The camera ball on our drone tilts about a level axis and needs a lid on each side, the same part left and right: 240 a year. Measure outward along that axis from the ball's centre.

The ball has a 51.5 mm radius and is cut flat at 39.1 mm. There it has a 47 mm opening and six M2 threads on a 57 mm circle. Three of these threads run right through into the ball. A soft sponge cord, 2 mm thick, has to seal round the opening. The tilt drive's rotor is 29.2 mm across. Its end face must sit at 35 mm, centred by a 10 mm pilot that stands 1.2 mm proud, with four M2 threads on an 18 mm circle. The rotor reaches outward into a fixed hub whose flat face is at 49 mm. From that face a lug projects 2.2 mm inward, 3 mm wide, between 16 and 18.4 mm radius. The lid should use it to stop the tilt just past 100° each way. Outdoors, IP54.

Sphere outside, deep well inside: the shape would mean much cutting from solid, and the loads are only a small drive's torque and the ball's weight. I print it in PA12 and paint it.

The well is 30.6 mm wide, which clears the rotor by 0.7 mm all round. Its floor is 2 mm thick with a 10.1 mm hole for the pilot, so the drive centres the ball. The dome ends at 48.3 mm, 0.7 mm short of the hub.

A 46.6 mm spigot locates the lid in the ball's opening. The cord lies round it in a groove 1.35 mm deep, which squeezes it by 0.65 mm when the lid seats. The six M2 heads sink into the dome with 1 mm of nylon under them.

The cord seals only the rim. The well is open to the weather, and a plain floor with the rotor screwed on dry would miss IP54: water could creep under the rotor's end face to the pilot hole, and along the screws, into the ball. So the floor has a groove 2 mm wide and 0.5 mm deep on a 25 mm circle, 1.3 mm outside the screw holes, with 1.5 mm of nylon left under it. A 1.2 mm bead of elastic sealant goes into it just before the rotor. The bead's section is 1.13 mm² and the groove's 1 mm², so it fills the groove and wets the rotor all round, while the faces still meet at 35 mm.

The threads of the rotor's four screws, and of the three lid screws that run through into the ball, get sealant too. On the rotor's four the last millimetre at the tip stays dry, because their holes run through toward the drive's coils. Whoever takes the rotor or the lid off renews the sealant.

For the stop, the rim round the well is cut down over 217°. The lug takes up about 10° of that, which leaves roughly 103° each way.

The model, in build123d:

```python
"""Side cover. Closes a side of the ball; a rotor cup is screwed to the floor of its well."""

from math import cos, radians, sin, sqrt
from build123d import *

DRIVE_LENGTH = 20
CUP_PCD = 18
PILOT_D = 10
HUB_Y = 49
HUB_SEAT = 6
BALL_R = 51.5
COVER_Y = 39.1
COVER_TOP = 48.3
COVER_PCD = 57
CUP_Y = HUB_Y + HUB_SEAT - DRIVE_LENGTH
STOP_LUG = (16, 18.4)
STOP_LUG_HEIGHT = 2.2
STOP_ARC = 217
COVER_BORE, COVER_SEAT, COVER_CORD, COVER_GROOVE = 47, 1, 2, 1.35
SEALANT_R, SEALANT_DEPTH = (11.5, 13.5), 0.5  # groove in the well's floor for the sealant under the rotor


def rod(d, start, way, length):
    return Solid.make_cylinder(d / 2, length, Plane(start, z_dir=way))


def circle_of(diameter, count=4, start=45):
    return [(diameter / 2 * cos(radians(start + 360 * k / count)), diameter / 2 * sin(radians(start + 360 * k / count))) for k in range(count)]


UP, DOWN = (0, 0, 1), (0, 0, -1)
COVER_SCREWS = circle_of(COVER_PCD, 6, 0)

rim = lambda z, r=BALL_R: (sqrt(r * r - z * z), z)
spigot, groove = COVER_BORE / 2 - 0.2, COVER_BORE / 2 + COVER_CORD + 0.1
with BuildPart() as cover:
    with BuildSketch(Plane.XZ):
        with BuildLine():
            ThreePointArc(rim(COVER_Y + 0.3), rim(44), rim(COVER_TOP))
            Polyline(rim(COVER_TOP), (15.3, COVER_TOP), (15.3, CUP_Y),
                     (SEALANT_R[1], CUP_Y), (SEALANT_R[1], CUP_Y - SEALANT_DEPTH), (SEALANT_R[0], CUP_Y - SEALANT_DEPTH), (SEALANT_R[0], CUP_Y),
                     (PILOT_D / 2 + 0.05, CUP_Y), (PILOT_D / 2 + 0.05, CUP_Y - 2), (16.8, CUP_Y - 2),
                     (16.8, 45.2), (22, 44.6), (22, COVER_Y - 1.5), (spigot, COVER_Y - 1.5), (spigot, COVER_Y + COVER_GROOVE), (groove, COVER_Y + COVER_GROOVE),
                     (groove, COVER_Y), (32.6, COVER_Y), (32.6, COVER_Y + 0.3), rim(COVER_Y + 0.3))
        make_face()
    revolve(axis=Axis.Z)
    with Locations((0, 0, HUB_Y - STOP_LUG_HEIGHT - 0.4)):  # the arc of the hub's stop lug
        Cylinder(STOP_LUG[1] + 0.5, 5, STOP_ARC, rotation=(0, 0, 180 - STOP_ARC / 2), align=(Align.NONE, Align.NONE, Align.MIN), mode=Mode.SUBTRACT)
    for x, y in COVER_SCREWS:
        add(rod(2.5, (x, y, COVER_Y), UP, 5), mode=Mode.SUBTRACT)
        add(rod(4.2, (x, y, COVER_Y + COVER_SEAT), UP, 8), mode=Mode.SUBTRACT)
    for x, y in circle_of(CUP_PCD):
        add(rod(2.4, (x, y, CUP_Y), DOWN, 3), mode=Mode.SUBTRACT)

result = cover.part
```
